The electrics of a service robot sit behind a screwed hatch in its nose. The hatch needs something firm to close against. It is opened by rental depots again and again; 150 a year.

Widths are measured along the nose's outer face from its middle, heights from the floor. The nose is flat to ±190 mm, then curves with a 290 mm radius.
- Nose panel: 4 mm ABS, with an opening to ±306.5 and up to 916.5.
- Hatch: 4 mm thick, to ±305 and up to 915, flush with the panel. M5 × 10 screws pass it at ±295, heights 483 and 835.
- A steel hoop crosses below, its top at 423.
- The way in must stay clear to ±285 and up to 895, right down to the hoop.

It sees damp air and light knocks only.

The way in must be open at the bottom, so the frame is an upside-down U that stands just above the hoop. It is bonded behind the panel, which calls for the same plastic: ABS sheet, cut flat and bent hot to the nose's inner curve. The form curves in one direction only, so it costs little.

Legs and top are 40 mm wide. The inner 20 mm are the landing for the hatch, and the outer 18.5 mm are glued to the panel; the gap round the hatch lies between.

Screws cut straight into plastic would soon strip in a depot. The frame is therefore 6 mm thick and drilled 6 mm for M5 inserts of that length. A 10 mm screw passes the 4 mm hatch and fills the insert. Each hole leaves 7 mm to the inner edge.

The part in build123d (millimetres):

```python
"""Hatch frame. x: to the robot's right from its middle, y: forward from its rear, z: up from the floor.
s is the distance along the body's outer face from the middle of the rear; the nose's middle is at s = S_END, y = 1620."""

import math
from functools import cache
from build123d import *

HALF_W, BODY_L, REAR_R, NOSE_R = 480, 1620, 340, 290
SKIN = 4
SILL_Z = 423
S_REAR = HALF_W - REAR_R
S_SIDE = S_REAR + REAR_R * math.pi / 2
S_NOSE = S_SIDE + BODY_L - REAR_R - NOSE_R
S_FRONT = S_NOSE + NOSE_R * math.pi / 2
S_END = S_FRONT + HALF_W - NOSE_R
HATCH_HALF, HATCH_TOP, HATCH_LAP, HATCH_FRAME_T = 285, 895, 20, 6  # the clear way to the electrics
HATCH_SCREWS = [(S_END + side * (HATCH_HALF + HATCH_LAP / 2), z) for side in (1, -1) for z in (SILL_Z + 60, HATCH_TOP - 60)]
INSERT = (6, 6)
Z = Vector(0, 0, 1)
CUT = Mode.SUBTRACT


def rod(d, start, end, mode=Mode.ADD):
    way = Vector(end) - Vector(start)
    add(Solid.make_cylinder(d / 2, way.length, Plane(start, z_dir=way)), mode=mode)


def plan(s, inset=0, z=0):
    """The point at s on the outline, inset from the outer face."""
    if s < 0 or s > S_END:
        p = plan(-s if s < 0 else 2 * S_END - s, inset, z)
        return Vector(-p.X, p.Y, z)
    if s <= S_NOSE:
        a = min(max((s - S_REAR) / REAR_R, 0), math.pi / 2)
        return Vector(min(s, S_REAR) + (REAR_R - inset) * math.sin(a), REAR_R - (REAR_R - inset) * math.cos(a) + max(s - S_SIDE, 0), z)
    a = min((s - S_NOSE) / NOSE_R, math.pi / 2)
    return Vector(HALF_W - NOSE_R + (NOSE_R - inset) * math.cos(a) - max(s - S_FRONT, 0), BODY_L - NOSE_R + (NOSE_R - inset) * math.sin(a), z)


def plan_edges(s0, s1, inset, z=0):
    turns = sorted(k for t in (S_REAR, S_SIDE, S_NOSE, S_FRONT) for k in (t, -t, 2 * S_END - t))
    stops = [s0, *(t for t in turns if s0 + 1e-6 < t < s1 - 1e-6), s1]
    spans = [[plan(s, inset, z) for s in (a, (a + b) / 2, b)] for a, b in zip(stops, stops[1:])]
    return [Edge.make_line(p, q) if (m - (p + q) / 2).length < 1e-6 else Edge.make_three_point_arc(p, m, q) for p, m, q in spans]


def wall(s0, s1, z0, z1, outer=0, inner=SKIN):
    ends = [Edge.make_line(plan(s, outer, z0), plan(s, inner, z0)) for s in (s0, s1)]
    return Solid.extrude(Face(Wire(plan_edges(s0, s1, outer, z0) + plan_edges(s0, s1, inner, z0) + ends)), Z * (z1 - z0))


def hatch_outline(grow, foot=0, outer=-10, inner=14):
    return wall(S_END - HATCH_HALF - grow, S_END + HATCH_HALF + grow, foot, HATCH_TOP + grow, outer, inner)


@cache
def make_hatch_frame():
    """Bonded behind the nose panel, 0.5 above the hoop."""
    with BuildPart() as piece:
        add(hatch_outline(2 * HATCH_LAP, SILL_Z + 0.5, SKIN, SKIN + HATCH_FRAME_T))
        add(hatch_outline(0), mode=CUT)
        for s, z in HATCH_SCREWS:
            rod(INSERT[0], plan(s, 0, z), plan(s, 14, z), CUT)
    return piece.part


result = make_hatch_frame()
```
